We need the water jacket of a laboratory coil condenser, 2,000 a year. It holds cooling water at up to 0.5 bar round a glass coil, and a stand clamp opening to 45 mm grips it.

Heights are from the lower seal plane, on the vertical axis.

- The coil with its end pieces goes in from above. It is 29.8 mm across at its widest.
- Lower end: fused to a 25 mm ring whose edge spans heights 1.9 to 4.5. The ring's outer face rises outward at 40°.
- Upper end: a crown sits in it on a conical edge, 30.5 mm across at 192.8 and 33.4 mm at 194.1. The crown's face falls outward at 47°.
- Two hose arms, 16 mm outside and 11 mm inside, are fused on 23.5 mm from the axis, at heights 23.5 and 176.5 on opposite sides.

A hose pulls each arm sideways with 20 N, 45 mm beyond that seam. The user watches the coil. Keep the jacket near 100 g.

The jacket must be clear, hold water and take bending at two ports. I use borosilicate 3.3 tube, 38 mm outside with a 2 mm wall. The 34 mm bore leaves 2.1 mm beside the widest part of the insert. Pressure gives only 0.05 × 17 / 2 = 0.43 MPa, so mass sets the wall.

Both ends are shouldered on the flame lathe, continuing the slopes of ring and crown, with blends of 13 mm below and 8 mm above. The upper mouth stays open at 30.5 mm, so the insert passes with 0.35 mm a side, and its edge is a cone that centres the crown. The lower opening is a plain bore without a stop, so the insert's length may vary.

Each port is blown out of the wall and gathered to 2.5 mm thick. At its end the hose load gives 20 × 45 / 312 = 2.9 MPa. A 4 mm blend joins it to the cylinder, where a sharp corner would concentrate stress.

CAD program (build123d, mm):

```python
"""Jacket. Water jacket in one length, with its shoulders and a blown port for each arm."""

from math import cos, radians, sin, tan
from build123d import *

JACKET_R, JACKET_L, SHOULDER_ANGLE, SHOULDER_BLEND, FOOT_ANGLE, FOOT_BLEND = 19, 200, 47, 8, 40, 13
WALL = 2
RING_R = 22.5 / 2
NECK_R = 20.5 / 2
MOUTH_R = 30.5 / 2
SEAL_R = 12.5  # the ring at the insert's lower end passes into this opening with no stop, and the flame closes it where it lies
ARM_SPACING = 153
ARM_ROOT_R = 8
ROOT_BLEND = 4
PORT_END = 23.5
ROOT_WALL = 2.5
ARMS = [((JACKET_L - ARM_SPACING) / 2, 1), ((JACKET_L + ARM_SPACING) / 2, -1)]  # height over the lower seal, side


def conical(point, angle, lift=0):
    """A conical face through a point, or a wall's thickness above that; gives the face's point at any radius."""
    return lambda r, *corner: (r, point[1] + (r - point[0]) * tan(radians(angle)) + lift / cos(radians(angle)), *corner)


def raised(profile, by):
    return [(r, z + by, *corner) for r, z, *corner in profile]


shoulder, shoulder_in = (conical((RING_R, 0), -SHOULDER_ANGLE, lift) for lift in (0, -WALL))
foot, foot_in = (conical((NECK_R, 0), FOOT_ANGLE, lift) for lift in (0, WALL))
MOUTH_OUTER, MOUTH_INNER = shoulder(MOUTH_R + WALL * sin(radians(SHOULDER_ANGLE))), shoulder_in(MOUTH_R)  # a conical seat, which centres the crown
JACKET_OUTER = [foot(SEAL_R), foot(JACKET_R, FOOT_BLEND), *raised([shoulder(JACKET_R, SHOULDER_BLEND), MOUTH_OUTER], JACKET_L)]
JACKET_INNER = [foot_in(SEAL_R), foot_in(JACKET_R - WALL, FOOT_BLEND - WALL), *raised([shoulder_in(JACKET_R - WALL, SHOULDER_BLEND - WALL), MOUTH_INNER], JACKET_L)]
PORT_OUTER = [(ARM_ROOT_R, JACKET_R - 2 * WALL), (ARM_ROOT_R, PORT_END)]
PORT_INNER = [(r - ROOT_WALL, z) for r, z in PORT_OUTER]


def turned(section):
    """A closed half section, with its corners rounded, revolved about Z."""
    with BuildPart() as body:
        with BuildSketch(Plane.XZ) as half:
            with BuildLine():
                Polyline([p[:2] for p in section], close=True)
            make_face()
            for r, z, radius in (p for p in section if len(p) == 3):
                fillet(half.vertices().sort_by_distance((r, z))[0], radius)
        revolve(axis=Axis.Z)
    return body.part


def solid(profile):
    """All that lies between a profile and the axis."""
    return turned([(0, profile[0][1]), *profile, (0, profile[-1][1])])


def arm_plane(z, side):
    return Plane((0, 0, z), x_dir=(0, 0, 1), z_dir=(side, 0, 0))


with BuildPart() as jacket:
    add(solid(JACKET_OUTER))
    for arm in ARMS:
        add(arm_plane(*arm) * solid(PORT_OUTER))
        fillet(jacket.edges(Select.NEW), ROOT_BLEND)
    add(solid([JACKET_OUTER[0], *JACKET_INNER, JACKET_OUTER[-1]]), mode=Mode.SUBTRACT)
    for arm in ARMS:
        add(arm_plane(*arm) * solid(PORT_INNER), mode=Mode.SUBTRACT)
        fillet(jacket.edges(Select.NEW).filter_by(GeomType.BSPLINE), ROOT_BLEND)

result = jacket.part
```
